Under the nose of a 100 g quadcopter goes a replaceable foot that takes landings and scrapes. Positions are in mm: x to the side, y rearward from the craft's centre, z up from the ground.

- The metal deck above has its underside at z = 3.0 and is 2.5 thick. Its front edge is at y = −37.6, out to x = ±12.8, with a shallow bay in the middle.
- Two cage sides, 5.0 thick and centred on x = ±10.2, stand on the deck. Their chins hang in front of it from y = −37.8 forward, down to z = 2.6.
- M2 × 6 cap screws at (±10.2, −34.0) come up through the foot and the deck into the cage. They need 2.5 of thread there. Heads are 3.8 across and 2.0 high and must not stand below the foot.
- It shares the craft's 1 N weight with four other feet, and takes knocks from below and ahead.
- 200 a year.

The screws fix the floor. Of their 6 mm, 2.5 mm goes into the cage and 2.5 mm through the deck, which leaves 1.0 mm of foot under the clamp. With a 2.0 mm head pocket the floor is 3.0 mm, just the height of the deck. The heads end flush with the sole, so they start to scrape as it wears, and the skid is then changed.

TPU gives on impact and is moulded in one shot, with the parting at the widest section and the gate on the sole. The deck's nose sits in a recess with 0.2 mm of play. Lips up to z = 5 stand beside its outer corners, 1 to 2 mm thick, and hold the skid sideways. A third lip stands in the deck's middle bay, ahead of its edge, so a scrape can't push the skid back. Two slots clear the cage chins and leave 2.4 mm of TPU beneath them.

CAD program (build123d, mm):

```python
"""Nose skid."""

import math
from build123d import *

SOLE = 3.0  # from the ground to the deck's underside
M2_CLEAR = 2.1
M2_HEAD_H = 2.0
HEAD_POCKET_D = 4.2
SOFT_PLAY = 0.2
FRONT_ARM, REAR_ARM = (39.7, -27.6, -26), (36.5, 29.6, 34)
CAGE_SCREW_X = 10.2
CAGE_LOW_Y = -34.0
FORK_Y = -37.6
PAD = [(-7.0, 2.5, 3), (-4.6, 5.7, 0.8), (-2.0, 5.6, 1), (-0.9, 4.4, 1.1), (0.9, 4.4, 1.1), (2.0, 5.6, 1), (4.7, 5.8, 1.2), (7.6, 2.0, 1.2)]  # along and across the arm
NOSE_EDGE = [(0, -36.3, 11.5), (5.6, -34.3, 2), (7.7, FORK_Y, 0.6)]
BOTTOM_NOSE = [(12.8, FORK_Y, 0.6), (13.2, -17.3, 2.6)]
BOTTOM_WAIST = [(14.0, -11.8, 2), (13.7, -8.4, 3), (9.9, -5.2, 1.1), (20.8, -1.9, 2.2), (20.8, 1.9, 2.2), (9.9, 5.0, 1.1), (13.8, 8.0, 3), (14.2, 10.8, 2)]
BOTTOM_TAIL = [(11.4, 16.3, 3), (6.4, 20.3, 3), (4.9, 35.9, 1), (0, 38.9, 1)]
CAGE_T = 5.0
CHIN_Y = -37.8
CHIN_Z = 2.6
SKID_RADII = (0, 0, 0, 0.8, 1.2, 0.8, 0.8, 0, 0)
SKID_ROWS = {0: [(0, -37.2), (3.0, -37.0), (5.4, -36.2), (7.0, -39.2), (13.0, -39.2), (13.3, -35.0), (12.2, -31.0), (7.4, -31.0), (4.5, -34.2)],
             2.2: [(0, -38.0), (3.0, -37.7), (5.2, -36.8), (6.4, -40.2), (14.2, -40.2), (15.0, -35.0), (12.6, -30.6), (7.0, -30.6), (4.2, -33.6)],
             4: [(0, -37.8), (3.0, -37.5), (5.3, -36.6), (6.4, -39.6), (14.2, -40.2), (15.0, -35.6), (12.6, -34.0), (7.0, -33.8), (4.2, -33.7)],
             5: [(0, -37.2), (3.0, -36.9), (5.4, -36.2), (6.5, -38.6), (13.9, -39.6), (14.2, -36.2), (12.6, -35.2), (7.0, -34.0), (4.2, -33.8)]}
UP = (Align.CENTER, Align.CENTER, Align.MIN)


def chain(corners, closed=True):
    """Lines from corner to corner, with each corner rounded to its radius."""
    points, ends = [Vector(*c[:2]) for c in corners], []
    for k, (p, c) in enumerate(zip(points, corners)):
        if len(c) < 3 or not c[2]:
            ends.append((p, None, p))
            continue
        a, b = (points[k - 1] - p).normalized(), (points[(k + 1) % len(points)] - p).normalized()
        half = math.radians(a.get_angle(b)) / 2
        ends.append((p + a * (c[2] / math.tan(half)), p + (a + b).normalized() * (c[2] / math.sin(half) - c[2]), p + b * (c[2] / math.tan(half))))
    edges = []
    for k, (first, middle, last) in enumerate(ends):
        if middle is not None:
            edges.append(Edge.make_three_point_arc(first, middle, last))
        if closed or k + 1 < len(ends):
            following = (k + 1) % len(ends)
            assert (ends[following][0] - last).dot(points[following] - points[k]) > 0, f"no room for the radii at {corners[k]}"
            edges.append(Edge.make_line(last, ends[following][0]))
    return Wire(edges)


def region(corners):
    """The face inside a list of corners, looking up."""
    area = sum(a[0] * b[1] - b[0] * a[1] for a, b in zip(corners, [*corners[1:], corners[0]]))
    return Face(chain(corners if area > 0 else corners[::-1]))


def both_sides(half):
    return [*half, *[(-x, *rest) for x, *rest in half[::-1] if x]]


def both_cheeks(half):
    return [*[(u, -w, *rest) for u, w, *rest in half], *half[::-1]]


def on_arm(arm, u, w):
    """The point u along the arm from the rotor axis and w across it."""
    c, s = math.cos(math.radians(arm[2])), math.sin(math.radians(arm[2]))
    return arm[0] + u * c - w * s, arm[1] + u * s + w * c


LOW_SCREWS = [(s * CAGE_SCREW_X, CAGE_LOW_Y) for s in (1, -1)]


def bottom_outline():
    pad = lambda arm: [(*on_arm(arm, u, w), r) for u, w, r in both_cheeks(PAD)]
    return region(both_sides([*NOSE_EDGE, *BOTTOM_NOSE, *pad(FRONT_ARM), *BOTTOM_WAIST, *pad(REAR_ARM), *BOTTOM_TAIL]))


with BuildPart() as skid:
    loft([Pos(0, 0, z) * region(both_sides([(*p, r) for p, r in zip(half, SKID_RADII)])) for z, half in SKID_ROWS.items()], ruled=True)
    with BuildSketch(Plane.XY.offset(SOLE)):  # room for the plate's nose
        add(bottom_outline())
        with Locations(*LOW_SCREWS):
            Rectangle(CAGE_T, 20)
        offset(amount=SOFT_PLAY)
    extrude(amount=SOLE, mode=Mode.SUBTRACT)
    with Locations(*[(x, CHIN_Y + SOFT_PLAY, CHIN_Z - SOFT_PLAY) for x, _ in LOW_SCREWS]):  # and for the two chins
        Box(CAGE_T + 2 * SOFT_PLAY, 5, 5, align=(Align.CENTER, Align.MAX, Align.MIN), mode=Mode.SUBTRACT)
    with Locations(*LOW_SCREWS):
        Hole(M2_CLEAR / 2)
        Cylinder(HEAD_POCKET_D / 2, M2_HEAD_H, align=UP, mode=Mode.SUBTRACT)

result = skid.part
```
